- The face of a rack module, and the only part the rack holds: the whole module, 2 kg and 400 mm deep, hangs from it.
- Datum: x = 0 centre line; z = 0 lies 6.25 mm below the lower rack hole.
- Rack strips: M4 screws at x 0, z 6.25 and 171.25. Space for the face 177.8 high, centred between them, and 71 wide.
- Back: four M6 studs, 7.5 mm flanges, at (x, z) (±15, 31), (-7.5, 65), (-7.5, 135). They carry the module's frame, which is earthed, and bond the face to it: the module runs on 115 V.
- Lamp at x 0, z 31: 8 mm threaded body, 10.6 mm lens foot.
- Setting screw behind the face at x 0, z 100: 3.6 mm spindle, turned by a 3 mm blade.
- Load: 100 N sideways, 397 mm behind the panel's back.
- Visible, wiped with alcohol. 200 a year.

A flat plate does this job, so it is laser-cut from 5 mm aluminium 5052-H32, which takes aluminium weld studs, and painted after welding. The back and the studs must be masked: paint there would clog the threads and could cut the face off from earth. At 177.5 x 70 mm it leaves 0.3 mm in height and 1 mm in width for its neighbours. The corners have a 1 mm radius.

All openings stand on the centre line. The rack holes are 4.5 mm for M4, with a small 5.5 mm countersink. They are narrower than the sheet is thick, so they are drilled when they are countersunk. The lamp hole is 8.2 mm, covered by the lens foot. The setting hole is 5 mm: it passes the blade and shows the whole spindle, and it is as wide as the sheet is thick, which suits the laser.

The weak point is the side load. 39.7 N·m acts on two screws in one line, with only 35 mm to the plate's edge: about 1.1 kN. A 3 mm plate is estimated to yield locally from 50 to 80 N, so it would miss the 100 N by 20 to 50 N. That is why the plate is 5 mm thick. Its strength in bending and twist goes with the thickness squared, so it yields from about 139 N (50 x 25/9); 4 mm would give only 89 N. The rack screws must be 2 mm longer than for a 3 mm face, which is asked of the rack's designer.

CAD program (FreeCAD, mm):

```python
"""Front panel."""

import FreeCAD as App
import Part
from FreeCAD import Vector

PANEL_W, PANEL_H, PANEL_T, PANEL_R = 70, 177.5, 5, 1
RACK_PITCH, RACK_HOLE, RACK_SINK = 165, 4.5, 5.5
RACK_HOLES = [(0, (PANEL_H + side * RACK_PITCH) / 2) for side in (-1, 1)]
SET_Z, SET_HOLE = 100, 5
LAMP_Z, LAMP_HOLE = 31, 8.2

BACKWARD = Vector(0, 1, 0)


def hole(x, z, diameter):
    return Part.makeCylinder(diameter / 2, PANEL_T + 2, Vector(x, -PANEL_T - 1, z), BACKWARD)


panel = Part.makeBox(PANEL_W, PANEL_T, PANEL_H, Vector(-PANEL_W / 2, -PANEL_T, 0))
corners = [e for e in panel.Edges if abs(e.BoundBox.YLength - PANEL_T) < 0.01]
panel = panel.makeFillet(PANEL_R, corners)

panel = panel.cut(hole(0, SET_Z, SET_HOLE))
panel = panel.cut(hole(0, LAMP_Z, LAMP_HOLE))
for x, z in RACK_HOLES:
    panel = panel.cut(hole(x, z, RACK_HOLE))
    # 90 degree countersink, as deep as its radius
    sink = Part.makeCone(RACK_SINK / 2, 0, RACK_SINK / 2, Vector(x, -PANEL_T, z), BACKWARD)
    panel = panel.cut(sink)

result = panel
Part.show(result)
```
